Metal vapour in our coater's vacuum chamber reaches the rear wall. We want it caught on sheets that unscrew for blasting. Design one shape that serves left and right of the centreline: two a chamber, 60 a year.

Datum: the wall's inner face, on the centreline at floor level.
- Studs: 8 mm high, threaded M4, 81.5 mm out on each side, at heights 112.5 and 362.5 mm.
- Pump port: 153 mm bore at height 210 mm. The openings that feed it must total more than its area.
- Vacuum switch's port: 24 mm bore, 140 mm left of the centreline (seen from the door) at height 130 mm. It may be covered if air still reaches it.
- Keep clear: ports below 65 and above 386 mm, wafers turning above 390 mm, side liners 169 mm out.
- Way out, with source screen and shutters off: forward over a lamp unit 90 mm high, between sensor pipes 180 mm apart about the centreline.

It works at 1 × 10⁻⁶ mbar, with no zinc or paint, and carries only its own weight.

The 180 mm gap between the pipes decides the split, because one sheet for the whole width would be about 325 mm wide. Each half is 162.5 × 287 mm and flat, so the same piece turned over fits the other side, with 0.5 mm between the two.

It is laser-cut from 0.8 mm 304 stainless, which needs no coating in the vacuum. It covers heights 94 to 381 mm: 4 mm above the lamp unit and 9 mm below the wafers. The left half hides the vacuum switch's port, but the 8 mm gap behind the sheet opens π × 24 × 8 = 600 mm² round it, against 450 mm² for its bore, so the switch still reads the chamber.

Each half has a half-round cut-out of 76.5 mm radius about the port's axis. Slots would catch some of the vapour that heads for the port, but they would starve it. Eleven in each half, 110 × 12 mm and 18 mm apart, would open 22 × 1,289 = 28,400 mm² in all, but only about 10,200 mm² of that would lie before the port. The rest would feed it through the 8 mm gap behind the sheet, which opens π × 153 × 8 = 3,800 mm² at the port's rim. That makes 14,000 mm², against π/4 × 153² = 18,400 mm² for the port: 4,400 mm² too little.

With the cut-out the port has 18,400 + 3,800 = 22,200 mm² to feed it, but vapour that heads for the port will all go in. The wall round it stays covered, except for a strip about 10 mm high just above the port, where rising vapour slips behind the sheet's edge.

Two 4.5 mm holes take the M4 screws. With slots, the lower one would break 0.75 mm into the lowest slot, and the screw's head would bear only on the sheet below it. With the cut-out the hole is whole, 48 mm clear of the cut-out's edge.

CAD program (CadQuery, mm):

```python
"""Rear liner. One half, cut out before the pump port. It slides to the middle and comes out over the lamp, between the sensor pipes.

Drawn flat about its own middle, which stands 81.5 out from the centreline and 237.5 above the floor; x points away from the centreline, y up.
"""

import cadquery as cq

CLEAR = {3: 3.4, 4: 4.5, 5: 5.5, 6: 6.6, 8: 9, 10: 11}
LINER_T = 0.8
REAR_LINER, REAR_LINER_AT, REAR_LINER_PITCH = (162.5, 287), (81.5, 237.5), 250  # one half
LINER_R = 5
PORT_Z, PORT_BORE = 210, 153

x, z = REAR_LINER_AT

result = (
    cq.Workplane("XY")
    .rect(*REAR_LINER)
    .extrude(LINER_T)
    .edges("|Z")
    .fillet(LINER_R)
    .faces(">Z")
    .workplane(origin=(0, 0, 0))
    .rarray(1, REAR_LINER_PITCH, 1, 2)
    .hole(CLEAR[4])
    .faces(">Z")
    .workplane(origin=(-x, PORT_Z - z, 0))  # the port's axis, just off the sheet's edge
    .hole(PORT_BORE)
)
```
